Wanted: the frame of a platform's rear gate, two level bars joined at the far end. Measure from the hinge pin's axis.

The bars enter an upright hinge tube, 32 mm outside and 26 mm inside, with the 16 mm pin running through it. Their centres are 190 mm apart, and the holes will be made to suit your bars. The latch's tongue meets the far upright's outer side at 1,107 mm. A sheet panel ties the bars together from 275 to 710 mm. The gate posts' faces are 22 mm from the plane of the bars, and the gate swings past them.

A picker may hang on the far end with 1 kN. Hands hold it all day, in any weather. 200 a year.

A single bent tube makes both bars and the far upright, with no joints or sharp corners where hands go. It is 22 mm round with a 2 mm wall, which leaves 11 mm to the posts.

The weak stretch is between panel and far end, 386 mm long. Each bar takes half of the 1 kN and bends like an S, with 500 N x 193 mm = 97 N m at its ends. The tube's 577 mm³ gives about 167 MPa. The load also pulls one bar and pushes the other with 1 kN x 193 / 190 = 1.0 kN, which adds 8 MPa on 126 mm². That makes 175 MPa, within S235.

The upright's centre is at 1,096 mm, so its outer side meets the tongue at 1,107. Both bends have a 50 mm centre radius, 2.3 times the diameter, which leaves 90 mm of straight upright between them for the tongue.

The open ends stop 10 mm from the pin's axis. At top and bottom they pass right through the hinge tube's wall; at the sides, where the wall curves away, they end 1.6 mm deep in it. They are welded all round from outside, and stay 2 mm clear of the pin.

The part in build123d (millimetres):

```python
"""Gate loop."""

from build123d import *

GATE_HINGE = (-535, -842)
GATE_BAR_D, GATE_BAR_Z, GATE_END, GATE_BEND = 22, (2260, 2450), 561, 50
X = Vector(1, 0, 0)
Y = Vector(0, 1, 0)
CUT = Mode.SUBTRACT


def ring_section(diameter, bore):
    with BuildSketch() as sketch:
        Circle(diameter / 2)
        Circle(bore / 2, mode=CUT)
    return sketch.sketch


GATE_PATH = [(x, 0, z - GATE_BAR_Z[0]) for x, z in ((10, GATE_BAR_Z[0]), (GATE_END - GATE_HINGE[0], GATE_BAR_Z[0]), (GATE_END - GATE_HINGE[0], GATE_BAR_Z[1]), (10, GATE_BAR_Z[1]))]
section = ring_section(GATE_BAR_D, GATE_BAR_D - 4)
points = GATE_PATH
radius = GATE_BEND

start, heading = Vector(points[0]), (Vector(points[1]) - Vector(points[0])).normalized()
with BuildPart() as tube:
    with BuildLine() as path:
        FilletPolyline(*points, radius=radius)
    sweep(Plane(start, Y if abs(heading.X) > 0.5 else X, heading) * section, path.wire())

result = tube.part
```
